Behind a robot's face this part carries two lamp boards, a camera and a strip of LEDs, and it is bonded into the head's shell, an oval about 158 mm wide inside at the plane of the face's light ring and about 190 mm wide 30 mm further back. From the ring's centre, the lamp boards sit at 36 mm to each side and 29 up, each on two 2.9 mm tapping screws 20 mm apart; the camera board sits 38 down on four M2 screws at 34 x 34 mm; all three seats lie 2 mm ahead of the ring's plane, and plugs enter the boards from behind. The ring is 22 mm wide, its four screw posts end 28 mm back at 45 mm to each side, 63 up and 69 down, and the flat 8 mm LED strip must lie behind it without twisting; 200 are made a year.

Four things need seats at set depths inside a free-form oval. At this volume that is a printed part: PETG, laid on its flat back so that everything grows upward. White plastic throws the light forward.

A 2 mm floor lies 28 to 30 mm behind the ring's plane. Its rim follows the shell with 0.15 mm for glue and starts just behind the 22 mm ring. Under the crown there is no rim: the floor ends in a straight edge 108 mm above the ring's centre.

The shell's own wall slopes, and a flat strip laid on a slope would twist. A separate wall therefore stands straight up from the floor, about 2.6 mm thick, with its front edge 6 mm under the head's outer surface. A 5 mm hole on the crown's side takes the strip's lead.

Eight pillars, 8 mm thick, rise 30 mm to the boards. The lamps' have 2.3 mm pilot holes, the camera's 3 mm holes for M2 inserts. Windows of 11 x 22 mm behind the lamps and a 26 mm hole behind the camera admit the plugs. Four 3.4 mm holes let screws into the ring's posts from behind.

CAD program (CadQuery, mm):

```python
"""Bulkhead. Bonded into the front of the head. The face light lies round its wall; the eyes' lamps and the camera stand on its pillars.

It is built from the centre of the light ring, with y up and z backward. The result lies on its back: its origin is 30 behind that centre, x points up the face and z forward."""

import math
import cadquery as cq

CLEAR = {3: 3.4, 4: 4.5, 5: 5.5, 6: 6.6, 8: 9}
PILOT = {2.9: 2.3, 4.2: 3.3}
BOND = 0.15  # glue line
HEAD = ((1348, -46, -26, -6, 16, 2.1), (1350, -66, -26, 12, 32, 2.1), (1356, -86, -25, 28, 48, 2.2), (1366, -102, -24, 43, 60, 2.2), (1387, -120, -22, 68, 75, 2.3),
        (1415, -132, -20, 86, 87, 2.3), (1460, -140, -20, 101, 99, 2.3), (1505, -144, -20, 102, 104, 2.3), (1550, -139, -20, 92, 99, 2.3), (1580, -128, -21, 77, 87, 2.25),
        (1602, -111, -22, 60, 72, 2.2), (1615, -91, -22, 42, 57, 2.1), (1624, -64, -22, 18, 36, 2), (1628, -30, -22, -14, 7, 2))
PRINT_WALL = 2
LAMP_PITCH = 20
FACE_AT, FACE_LEAN, RING_WIDE, RING_DEEP = (-104.5, 0, 1490), 3, 22, 6
EYE_AT = (36, 29)
LENS_UP = -38
CAMERA_PITCH = 34
FACE_BOSS = 4
FACE_LUGS, PILOT_DEEP = [(s * x, y) for x, y in ((45, 63), (45, -69)) for s in (-1, 1)], 8.5
PLUG_WINDOW = (11, 22)
BULKHEAD_Z, BULKHEAD_TOP, PILLAR_D, BULKHEAD_HOLES = 28, 108, 8, ((26, [(0, LENS_UP)]), (40, [(0, 76), (0, -88), (-46, -28), (46, -28)]))


def sin(degrees):
    return math.sin(math.radians(degrees))


def cos(degrees):
    return math.cos(math.radians(degrees))


def grid(across, along, x=0, y=0):
    """The corners of a rectangle about x, y; two places if one pitch is 0."""
    return [(x + u, y + v) for u in sorted({-across / 2, across / 2}) for v in sorted({-along / 2, along / 2})]


def circle(diameter, count, start=45):
    return [(diameter / 2 * cos(start + 360 * k / count), diameter / 2 * sin(start + 360 * k / count)) for k in range(count)]


FACE = cq.Plane(origin=FACE_AT, xDir=(0, 1, 0), normal=(cos(FACE_LEAN), 0, sin(FACE_LEAN)))
BULKHEAD_BED = cq.Plane(origin=(0, 0, BULKHEAD_Z + PRINT_WALL), xDir=(0, 1, 0), normal=(0, 0, -1))
CAMERA_SCREWS = grid(CAMERA_PITCH, CAMERA_PITCH, y=LENS_UP)


def boss(d, z0, z1, at):
    return cq.Workplane("XY", origin=(0, 0, z0)).pushPoints(at).circle(d / 2).extrude(z1 - z0)


def eased(rows, count):
    """Rows at even steps on a cubic spline through the given ones."""
    steps = [math.dist(a, b) for a, b in zip(rows, rows[1:])]
    rates = [[(v - u) / h for u, v in zip(a, b)] for a, b, h in zip(rows, rows[1:], steps)]
    slopes = [rates[0], *rates]
    for _ in range(30):
        slopes[0], slopes[-1] = ([(3 * r - s) / 2 for r, s in zip(rates[end], slopes[near])] for end, near in ((0, 1), (-1, -2)))
        for k, (g, h) in enumerate(zip(steps, steps[1:]), 1):
            slopes[k] = [(h * (3 * p - s) + g * (3 * q - t)) / (2 * (g + h)) for p, q, s, t in zip(rates[k - 1], rates[k], slopes[k - 1], slopes[k + 1])]
    out = []
    for i in range(count):
        s, k = i * sum(steps) / (count - 1), 0
        while k < len(steps) - 1 and s > steps[k]:
            s, k = s - steps[k], k + 1
        t, h = s / steps[k], steps[k]
        out.append([(1 + 2 * t) * (1 - t) ** 2 * a + t * (1 - t) ** 2 * h * p + t * t * (3 - 2 * t) * b + t * t * (t - 1) * h * q
                    for a, b, p, q in zip(rows[k], rows[k + 1], slopes[k], slopes[k + 1])])
    return out


def oval(fullness, count=24, start=45):
    """Points round a unit oval: fullness 2 is an ellipse, 3 nearly a rounded square."""
    return [(c / r, s / r) for c, s in circle(2, count, start + 180 / count) for r in [(abs(c) ** fullness + abs(s) ** fullness) ** (1 / fullness)]]


def loop(points):
    return cq.Wire.assembleEdges([cq.Edge.makeSpline(points, periodic=True, parameters=list(range(len(points) + 1)))])


def lofted(rings, depth):
    """The solid whose surface lies depth under the one through the rings; its ends stay flat."""
    sections, last, count = [], len(rings) - 1, len(rings[0])
    for i, ring in enumerate(rings):
        below, above = rings[max(i - 1, 0)], rings[min(i + 1, last)]
        points = [p - (ring[(k + 1) % count] - ring[k - 1]).cross(above[k] - below[k]).normalized() * depth for k, p in enumerate(ring)]
        if i in (0, last):
            square = (ring[0] - ring[count // 2]).cross(ring[count // 4] - ring[0]).normalized()
            middle = sum(points, cq.Vector()) * (1 / count)
            points = [p - square * (p - middle).dot(square) for p in points]
        sections.append(loop(points))
    return cq.Solid.makeLoft(sections)


def skin(rows, depth=0):
    return lofted([[cq.Vector(widest + c * (back - front) / 2 + c * c * ((back + front) / 2 - widest), s * half, z) for c, s in oval(fullness)]
                   for z, front, widest, back, half, fullness in eased(rows, 2 * len(rows))], depth)


def face_body(depth, z0, z1):
    """A slice of the front of the head in the frame of the light ring, in which z points backward."""
    slab = cq.Workplane("XY", origin=(0, 0, z0)).rect(400, 400).extrude(z1 - z0)
    return cq.Workplane(obj=FACE.toLocalCoords(skin(HEAD, depth))).intersect(slab)


def face_outline(depth):
    """The section under the head's skin just behind the plane of the light ring. Drawn straight back, it gives the face light a wall on which a flat strip lies."""
    return face_body(depth, 0, PRINT_WALL).faces(">Z").val().outerWire()


back, tip, eyes = BULKHEAD_Z + PRINT_WALL, PRINT_WALL - FACE_BOSS, grid(2 * EYE_AT[0], 0, y=EYE_AT[1])
lamp_screws = [screw for eye in eyes for screw in grid(LAMP_PITCH, 0, *eye)]

above_top = cq.Workplane("XY", origin=(0, BULKHEAD_TOP, 0)).box(400, 100, 100, centered=(True, False, True))
wall = cq.Solid.extrudeLinear(face_outline(RING_DEEP), [face_outline(RING_DEEP + PRINT_WALL)], cq.Vector(0, 0, BULKHEAD_Z - PRINT_WALL))

# Behind the lamp boards' sockets.
plug_windows = (
    cq.Workplane("XY", origin=(0, 0, BULKHEAD_Z))
    .pushPoints(eyes)
    .rect(*PLUG_WINDOW)
    .extrude(back - BULKHEAD_Z)
    .edges("|Z")
    .fillet(3)
)

bulkhead = (
    face_body(PRINT_WALL + BOND, RING_WIDE + 0.3, back)
    .cut(face_body(2 * PRINT_WALL + 0.3, 0, BULKHEAD_Z))
    .cut(above_top)
    .union(cq.Workplane(obj=wall))
    .union(boss(PILLAR_D, tip, BULKHEAD_Z, lamp_screws + CAMERA_SCREWS))
    .cut(boss(PILOT[2.9], tip, tip + PILOT_DEEP, lamp_screws))
    .cut(boss(3, tip, tip + 6, CAMERA_SCREWS))
    .cut(boss(CLEAR[3], BULKHEAD_Z, back, FACE_LUGS))
    .cut(plug_windows)
)
for d, places in BULKHEAD_HOLES:
    bulkhead = bulkhead.cut(boss(d, BULKHEAD_Z, back, places))
bulkhead = bulkhead.cut(cq.Workplane("XZ", origin=(0, BULKHEAD_TOP, RING_WIDE / 2)).circle(5 / 2).extrude(10))  # lead of the light strip

# The part in the frame of the face that it lies on.
result = cq.Workplane(obj=BULKHEAD_BED.toLocalCoords(bulkhead.val()))
```
